An axial pump in a pool robot needs a duct round its impeller, carrying 10 m³/h upward at 0.03 bar. Water comes in from all sides underneath.

Datum: the top of the pump motor's tower, on the pump's axis.

- Two screw bosses on the tower, 7.2 across and 33.5 to either side, end at height 16 and take 3.5 mm screws. Away from them the tower's top is 50 across.
- The impeller sweeps 52.4 across from height 22.5 to 37.5, at 2,800 rpm.
- The outlet grille's underside is at 60.5 on the axis, tilted 7.5° and rising forward. It is taken out upward, so nothing may hold it.
- Above height 35, other parts leave 62 across.

With the robot open for emptying, a hand can reach the inlet. A 12 mm test finger must not get in. Chlorinated water; 40,000 a year.

The inlet has to be open to water and closed to fingers. Fourteen bars hang from the duct's lower edge almost to the tower's top, 22.5° apart, which leaves gaps of about 9 mm. Either side of each ear, the screw boss itself closes the wider gap.

The bars are 3 mm wide, because their lower ends are free. At 2 mm they are too limber to keep a finger out: 13 mm below the collar, 6 N sideways bends one by 1.2 mm, and a push of about 5 N on a rounded 12 mm finger spreads two bars that far and lets it through to the impeller. At 3 mm they are 3.4 times as stiff, and with the narrower gap each has to give 1.7 mm instead of 1.2 mm. If they stayed elastic, the finger would need 3.4 × 1.7 / 1.2 = 4.8 times the push, about 24 N. But ABS yields at about 45 MPa, which a bar's root reaches at 13 N sideways and 0.8 mm, so less than 24 N may force them. IEC 60529 presses its test finger with 10 N. On the rounded finger, even without friction, that puts 6.4 N sideways on each bar and bends it by 0.4 mm of the 1.7 mm, so the finger stays out.

The bore flares from 54.3 to 57.6 mm in its lowest 4 mm, so water turns in without a sharp edge. Round the impeller it leaves 0.8 to 0.9 mm, enough for moulding errors and little enough to limit backflow. The wall is about 2 mm; 0.03 bar hardly loads it.

The top is cut at the grille's 7.5° and ends 0.5 mm below it, so the grille lifts off freely. A collar with two ears, 2.5 mm thick, sits on the bosses.

It is injection moulded in ABS. Bore and bars all draw along the axis, so no slide is needed.

The model, in CadQuery:

```python
"""Duct. The origin is on the pump's axis, 174 below the top of the motor's tower; x runs forward and z up."""

import math
import cadquery as cq

SIDES = (-1, 1)
DRAFT = 1
FINE_DRAFT = 0.6
WALL, SKIN = 3, 2.5
CLEAR = {2.9: 3.3, 3.5: 3.9, 4.2: 4.6}
GRILLE_Z = 237.5
GRILLE_TILT = 7.5
TOWER_TOP = 174
DUCT_Z = 190
DUCT_D = 54
DUCT_EAR = 33.5


def tan(degrees):
    return math.tan(math.radians(degrees))


def pad(length, width, radius, root, tip, draft=DRAFT):
    """A rounded rectangle of that size at its root, which narrows toward its tip (or widens, with a negative draft)."""
    sections = []
    for z, less in ((root, 0), (tip, abs(tip - root) * tan(draft))):
        section = cq.Sketch().rect(length - 2 * less, width - 2 * less)
        if radius:
            section = section.vertices().fillet(radius - less).reset()
        sections.append(section.moved(cq.Location((0, 0, z))))
    return cq.Workplane("XY").placeSketch(*sections).loft(ruled=True)


def turned(*points):
    """A body of revolution about z from (radius, z) corners."""
    return cq.Workplane("XZ").polyline(points).close().revolve(360, (0, 0, 0), (0, 1, 0))


def over_grille(below):
    """All that lies over the grille's slanted face, lowered by so much; the origin is on the pump's axis."""
    z = GRILLE_Z - below
    outline = [(-80, z - 80 * tan(GRILLE_TILT)), (80, z + 80 * tan(GRILLE_TILT)), (80, 300), (-80, 300)]
    return cq.Workplane("XZ").polyline(outline).close().extrude(80, both=True)


r = DUCT_D / 2
flange_top = DUCT_Z + SKIN
duct = turned(
    (0, DUCT_Z),
    (r + 4.5 + SKIN * tan(DRAFT), DUCT_Z),
    (r + 4.5, flange_top),
    (r + 1.6 + (245 - flange_top) * tan(FINE_DRAFT), flange_top),
    (r + 1.6, 245),
    (0, 245),
)
duct = duct.union(pad(10, 2 * DUCT_EAR + 9, 3, DUCT_Z, flange_top))  # screw ears

# bars that keep fingers and leads out of the inlet, wide enough that a finger doesn't spread them
bar = pad(2.5, 3, 0, DUCT_Z, TOWER_TOP + 0.5, draft=FINE_DRAFT).val()
for middle in (0, 180):
    bars = (
        cq.Workplane("XY")
        .polarArray(r + 3.1, middle - 67.5, 135, 7)
        .eachpoint(lambda loc: bar.moved(loc))
    )
    duct = duct.union(bars)

bore = turned(
    (0, DUCT_Z),
    (r + 1.8, DUCT_Z),
    (r + 0.6, DUCT_Z + 1.5),
    (r + 0.15, DUCT_Z + 4),
    (r - 0.4, 246),
    (0, 246),
)
screws = (
    cq.Workplane("XY", origin=(0, 0, DUCT_Z))
    .pushPoints([(0, s * DUCT_EAR) for s in SIDES])
    .circle(CLEAR[3.5] / 2)
    .extrude(SKIN)
)
result = duct.cut(bore).cut(over_grille(WALL + 0.5)).cut(screws)
```
